This is the moving jaw of a pipe wrench for 26.7 to 88.9 mm steel pipe, 50,000 a year, used outdoors.

Datum: the shank's axis, level with the fixed face's inner end. That end stands 24 mm above the axis; the fixed face is 42 mm long, 30 mm wide and leans back 12°. The shank slides without turning in a passage 20.2 mm wide, between spring faces 32.4 mm apart. It rocks 2.5° forward and 3° back about a point 70 mm behind the datum. A nut 27 mm wide, centred 85 mm behind, draws it in: right-hand trapezoidal thread, pitch 5, 15° flanks, bore 28.4, major diameter 32.5. The largest pipe needs it 70 mm further out than when it is 16 mm from closed, with the nut still full.

A full pull on a 75 mm bar pushes the teeth 22 kN forward and 9.3 kN up, 138 mm ahead of the rocking point and 60 mm above, at least 5,000 times. Proof is 7.3 times that.

Bending governs. The push's line meets the rocking point, so the neck, 126 mm ahead of it, 31 mm deep and 19 mm thick, sees 9,300 × 126 / 2,600 = 450 MPa at a full pull, and 22,000 / 555 = 40 MPa of straight tension on top, 490 MPa in all. I use 42CrMo4, drop forged and tempered to 40 HRC for toughness. The teeth alone are induction hardened to 55 HRC. At proof load the neck fails: it sees 7.3 × 9,300 × 126 = 8.6 kN m, but with a yield near 1,100 MPa and a plastic modulus of 4,100 mm³ it folds at 4.5 kN m. The bend fails too: straight below the push it sees 7.3 × 22,000 × 60 = 9.6 kN m and folds at about 5 kN m. No shank within the brief cures this. Even a solid one that fills the passage, 20 mm by 32 mm, has a plastic modulus of 5,120 mm³ and folds at 5.6 kN m; to hold 8.6 kN m it would need a yield of 1,700 MPa, and a forging steel that hard is too brittle for a wrench. The bend has room to grow, but that alone gains nothing, because the neck still folds.

So the lead engineer has to choose before the part is made. One way is a larger shank, which changes the brief and means a new handle casting, nut and springs. The neck grows to 40 mm deep and 25 mm thick and the thread to 41 mm across. They need a passage 26.2 mm wide, spring faces 41.4 mm apart, a nut with a bore of 37.4 and a major diameter of 41.5, and the axis 4.5 mm lower, to clear the fixed jaw. The push is then 64.5 mm above the axis, so the neck sees 8.6 × 64.5 / 60 = 9.2 kN m, and it folds at 9.9 kN m. The bend, right up to the teeth, must grow to 44 mm deep and at least 25 mm thick, which folds at 12 kN m; being deeper, it then sees up to 10.5 kN m. Even the larger neck and bend yield at proof load, so that needs a test. The other way is a lower proof load, if whoever set it agrees: the present jaw folds at 7.3 × 4.5 / 8.6 = 3.8 times a full pull. I advise the larger shank.

The model below keeps to the brief's passage and nut, and so fails at proof load: it has the neck 31 mm deep and 19 mm thick, the thread 32 mm across and the bend that folds at about 5 kN m.

The inside of the bend is a wide forged fillet, and the 13 teeth begin beyond it. The thread is 32 mm across with fully rounded R1 roots, because repeated pulls would crack sharp ones. It is cut on the two narrow edges only, and the 19 mm flats between them keep the shank from turning.

The shank ends 183 mm behind the datum with the jaws 16 mm from closed. Moved out 70 mm, it still reaches past the nut. Panels 2 mm deep in each side save weight near the neutral axis. The forging has 7° of draft.

The model, in FreeCAD:

```python
"""Hook jaw."""

import FreeCAD as App
import Part
from FreeCAD import Vector
from math import cos, radians, sin, tan

FORGE_DRAFT = 7
SHANK_T, SHANK_END, NECK_HALF, HOOK_TIP = 19, 183, 15.5, 72.5
PANEL_X, PANEL_END, PANEL_W, PANEL_DEPTH, PANEL_R = 2, 175, 14.5, 2, 1.5
HEAD = [  # inner and outer end of a section; half thickness at the inner edge, the crown and the back
    ((-3.5, 15.5), (-8, -15.4), 9.5, 9.5, 9.5), ((-7.5, 15.8), (-20, -14.3), 9.5, 9.5, 9.4), ((-11, 17.1), (-33, -9.3), 9.7, 10.8, 8.9),
    ((-13.6, 19.7), (-43, 0.5), 11, 13.8, 8.3), ((-14.6, 23.5), (-47.8, 14), 13.5, 15.2, 7.8), ((-13.5, 29), (-47.5, 28), 14.9, 15.2, 7.6),
    ((-12.2, 38), (-43.8, 42), 15, 15, 7.6), ((-11.2, 50), (-38.3, 53.5), 15, 15, 7.6), ((-10.4, 60), (-33, 62), 15, 14.7, 7.8),
    ((-9.8, 66), (-29.6, 67), 15, 14.3, 8), ((-9.5, 70), (-26, 70.5), 14.3, 13.4, 7.8), ((-9.5, 73), (-21, 73), 12, 11, 6.5)]
CENTRE_D, CENTRE_SINK, CENTRE_DEPTH = 2.5, 5, 4  # the lathe's centre hole
THREAD_D, PITCH, THREAD_DEPTH, FLANK, ROOT_R = 32, 5, 2.5, 15, 1
ROOT_W = 2 * ROOT_R * tan(radians(45 - FLANK / 2))
THREAD_X, RUN_OUT_X, THREAD_STOCK = 50, 40, 1.2  # where it begins
JAW_T = 30
HOOK_TEETH = 13
TOOTH_PITCH, TOOTH_SLOPE, TOOTH_ROOT_R, TOOTH_CUTTER = 3.5, 30, 0.5, 6
TOOTH_DEPTH = TOOTH_PITCH * sin(radians(TOOTH_SLOPE)) * cos(radians(TOOTH_SLOPE))
HOOK_FACE = App.Placement(Vector(-15.2, 27, 0), App.Rotation(Vector(0, 0, 1), -5))


def arch(start, end, poles):
    """A section from start to end, mirrored in the parting plane; poles are (distance along, height)."""
    start, end = Vector(*start), Vector(*end)
    along = (end - start).normalize()
    curve = Part.BSplineCurve()
    curve.buildFromPoles([start, *(start + along * s + Vector(0, 0, z) for s, z in poles), end])
    edge = curve.toShape()
    return Part.Wire([edge, edge.mirror(Vector(0, 0, 0), Vector(0, 0, 1))])


def hook_section(inner, outer, edge, crown, back):
    span, lean = (Vector(*outer) - Vector(*inner)).Length, tan(radians(FORGE_DRAFT))
    near, far = ([(lean * h / 2, h / 2), (lean * h, h), (min(5.5, 0.22 * span), h)] for h in (edge, back))
    return arch(inner, outer, [*near, (0.35 * span, crown), (0.65 * span, (crown + back) / 2), *((span - s, z) for s, z in reversed(far))])


def slot(radius, z):
    """Outline of a panel at height z."""
    x1, x2 = PANEL_X + PANEL_W / 2, PANEL_END - PANEL_W / 2
    a, b = Vector(x1, -radius, z), Vector(x2, -radius, z)
    c, d = Vector(x2, radius, z), Vector(x1, radius, z)
    return Part.Wire([
        Part.LineSegment(a, b).toShape(),
        Part.Arc(b, Vector(x2 + radius, 0, z), c).toShape(),
        Part.LineSegment(c, d).toShape(),
        Part.Arc(d, Vector(x1 - radius, 0, z), a).toShape(),
    ])


def teeth(count):
    """What the cutter takes from a jaw: tips on the y axis, steep flanks facing -y."""
    slope, clear = radians(TOOTH_SLOPE), 15
    steep, flat = Vector(cos(slope), sin(slope), 0), Vector(sin(slope), -cos(slope), 0)
    roots = [Vector(-TOOTH_DEPTH, k * TOOTH_PITCH, -JAW_T) for k in range(count + 1)]
    relief = roots[0] + flat * TOOTH_CUTTER
    corners = [relief + steep * clear, relief]
    for root in roots:
        corners += [root, root + steep * (clear if root is roots[-1] else TOOTH_PITCH * sin(slope))]
    cutter = Part.Face(Part.makePolygon(corners + corners[:1])).extrude(Vector(0, 0, 2 * JAW_T))
    rounded = [p + Vector(0, 0, JAW_T) for p in (relief, *roots)]
    edges = [e for e in cutter.Edges if any((e.CenterOfMass - p).Length < 0.01 for p in rounded)]
    return cutter.makeFillet(TOOTH_ROOT_R, edges)


def thread_groove(root_r, open_r, root_w):
    """One turn of the thread's groove, about z."""
    rise = ROOT_R * (1 - sin(radians(FLANK)))
    low, high = (root_w / 2 + depth * tan(radians(FLANK)) for depth in (rise, open_r - root_r))
    helix = Part.makeHelix(PITCH, PITCH, root_r)
    points = [
        Vector(root_r + rise, 0, -low),
        Vector(open_r, 0, -high),
        Vector(open_r, 0, high),
        Vector(root_r + rise, 0, low),
    ]
    root = Part.Arc(points[-1], Vector(root_r, 0, 0), points[0]).toShape()
    profile = Part.Wire([*Part.makePolygon(points).Edges, root])
    return Part.Wire(helix).makePipeShell([profile], True, True)


forged, side = THREAD_D / 2 + THREAD_STOCK, SHANK_T / 2
stations = [(SHANK_END - forged, forged), (THREAD_X - 3, forged), (RUN_OUT_X, NECK_HALF), (0, NECK_HALF)]
shank = [hook_section((x, half), (x, -half), side, side, side) for x, half in stations]

# head, swelling from the bend to the teeth; the inside of the bend is a wide fillet that stays as forged
tip_y = HOOK_TIP - JAW_T * tan(radians(FORGE_DRAFT))
outline = [(HOOK_TIP, 0), (tip_y, JAW_T), (-HOOK_TIP, JAW_T), (-HOOK_TIP, -JAW_T), (tip_y, -JAW_T), (HOOK_TIP, 0)]
envelope = Part.Face(Part.makePolygon([Vector(-HOOK_TIP, y, z) for y, z in outline])).extrude(Vector(2 * HOOK_TIP, 0, 0))
head = Part.makeLoft([shank[-1], *(hook_section(*row) for row in HEAD)], True, False, False, 8)
hook = head.common(envelope)

# shank with its round tail
tail_x = SHANK_END - forged
upper_half = Part.makeBox(2 * forged, 2 * forged, 2 * forged, Vector(tail_x - forged, 0, -forged))
tail_section = Part.Face(shank[0]).cut(upper_half).Faces[0]
tail = tail_section.revolve(Vector(tail_x, 0, 0), Vector(0, 0, 1), 180)
hook = hook.fuse(Part.makeLoft(shank, True, True)).fuse(tail)

# sunken panels
floor_z, floor_r, panel_h = side - PANEL_DEPTH, (PANEL_W - PANEL_DEPTH) / 2, PANEL_DEPTH + 0.5
panel = Part.makeLoft([slot(floor_r, floor_z), slot(floor_r + panel_h * tan(radians(25)), floor_z + panel_h)], True, True)
panel = panel.makeFillet(PANEL_R, [e for e in panel.Edges if e.BoundBox.ZMax < floor_z + 0.1])
hook = hook.cut(panel).cut(panel.mirror(Vector(0, 0, 0), Vector(0, 0, 1)))

hook_teeth = teeth(HOOK_TEETH)
hook_teeth.Placement = HOOK_FACE
hook = hook.cut(hook_teeth)

# both edges of the shank, turned and threaded
turning_start, x_axis = Vector(RUN_OUT_X - 1, 0, 0), Vector(1, 0, 0)
turning = Part.makeCylinder(THREAD_D, SHANK_END, turning_start, x_axis).cut(
    Part.makeCylinder(THREAD_D / 2, SHANK_END, turning_start, x_axis)
)
groove = thread_groove(THREAD_D / 2 - THREAD_DEPTH, THREAD_D / 2 + 0.5, ROOT_W)
groove = groove.rotated(Vector(0, 0, 0), Vector(0, 1, 0), 90)
thread = [groove.translated(Vector(x, 0, 0)) for x in range(THREAD_X, SHANK_END, PITCH)]
hook = hook.cut(turning).cut(thread)

shank_end = Vector(SHANK_END, 0, 0)
hook = hook.cut(Part.makeCylinder(CENTRE_D / 2, CENTRE_DEPTH, shank_end, -x_axis))
hook = hook.cut(Part.makeCone(CENTRE_SINK / 2, 0, CENTRE_SINK / 2, shank_end, -x_axis))

result = hook
Part.show(result)
```
